A pool robot's turret swivels in the cover under water, turned by nothing more than the slant of its own water jet: 0.1 N m. Between the two plastic parts goes a bearing ring.

Mm, z above the pool floor, all round one vertical axis:
- cover: flat seat at z 146.5, out to radius 64; bore 113.0 across at the seat, 112.8 at its lower end, z 137.4;
- turret: flat underside at z 149, resting on the ring; neck 108.6 across inside it;
- locking plate, fixed to the turret: upper face at z 136.5.

Axial play should be about 0.5. Pump suction presses the turret down with up to 8 N, and it must still turn. Lifting the robot by its turret pulls the locking plate up with 150 N. The ring must stay in the cover when the turret is taken out. There is no grease, and grit is about. 30,000 a year.

With 8 N on a mean radius of 59 mm, 0.1 N m is used up at a friction coefficient of about 0.2. Wet acetal should stay under that, so the ring is moulded in acetal.

A flange 2.5 mm thick, out to radius 63, lies on the cover's seat and carries the turret. A sleeve under 2 mm thick goes down through the bore. Its outside is about 0.16 mm smaller in radius than the bore, and twelve upright crush ribs on it, 0.4 mm high, keep the ring in place. Inside it the turret's neck has 0.5 mm of room all round, so fine grit doesn't jam it.

A plain press of 0.04 mm in radius couldn't be relied on. Cover and ring are mouldings 113 mm across, and each can stray by some 0.15 mm in diameter, together 0.15 in radius: many rings would sit loose and could come out with the turret. The ribs bite about 0.24 mm into the fit, and still 0.09 at worst. They have a sharp edge that flattens easily, and taper off at the lower end to lead the ring in. They stand only in the top 4 mm of the sleeve, where the flange stiffens it: further down they would bend the thin sleeve inward, and take room from the neck.

The sleeve ends at z 137, 0.4 mm below the cover's bore. That leaves 0.5 mm of play over the locking plate, and makes the plate rub on acetal when the turret floats up. In a lift, 150 N on the sleeve's end is about 0.4 MPa; should the press slip, the plate meets the cover's rim after 0.4 mm.

The part in CadQuery (millimetres):

```python
"""Slide ring."""

import cadquery as cq

SEAT_R, SEAT_Z = 64, 146.5
BORE_R, BORE_Z = 56.5, 137.4
RING_Z = BORE_Z - 0.4  # the slide ring stands out of the bore, and takes the turret's buoyancy too
PLATE_Z = 149
SWIVEL_R = 54.3
RIBS = 12  # they crush in the cover's bore, and make up for the scatter of both mouldings
CRUSH_RIB = [(SEAT_Z - 4.5, BORE_R - 0.3), (SEAT_Z - 3, BORE_R + 0.22), (SEAT_Z + 0.5, BORE_R + 0.26)]  # z, radius of its sharp edge: a lead-in, then the bite

part = (
    cq.Workplane("XZ")
    .polyline([
        (SWIVEL_R + 0.35, PLATE_Z),
        (SEAT_R - 1, PLATE_Z),
        (SEAT_R - 1, SEAT_Z),
        (BORE_R - 0.145, SEAT_Z),
        (BORE_R - 0.25, RING_Z + 0.4),
        (BORE_R - 0.6, RING_Z),
        (SWIVEL_R + 0.5, RING_Z),
    ])
    .close()
    .revolve(360, (0, 0), (0, 1))
)
part = part.faces(">Z").edges(cq.selectors.RadiusNthSelector(0)).fillet(0.6)
part = part.faces(">Z").edges(cq.selectors.RadiusNthSelector(-1)).fillet(0.5)

sections = [
    cq.Wire.makePolygon([cq.Vector(r - 1, -0.6, z), cq.Vector(r, 0, z), cq.Vector(r - 1, 0.6, z)], close=True)
    for z, r in CRUSH_RIB
]
rib = cq.Workplane(obj=cq.Solid.makeLoft(sections, True))
for i in range(RIBS):
    part = part.union(rib.rotate((0, 0, 0), (0, 0, 1), i * 360 / RIBS), clean=False)

result = part
```
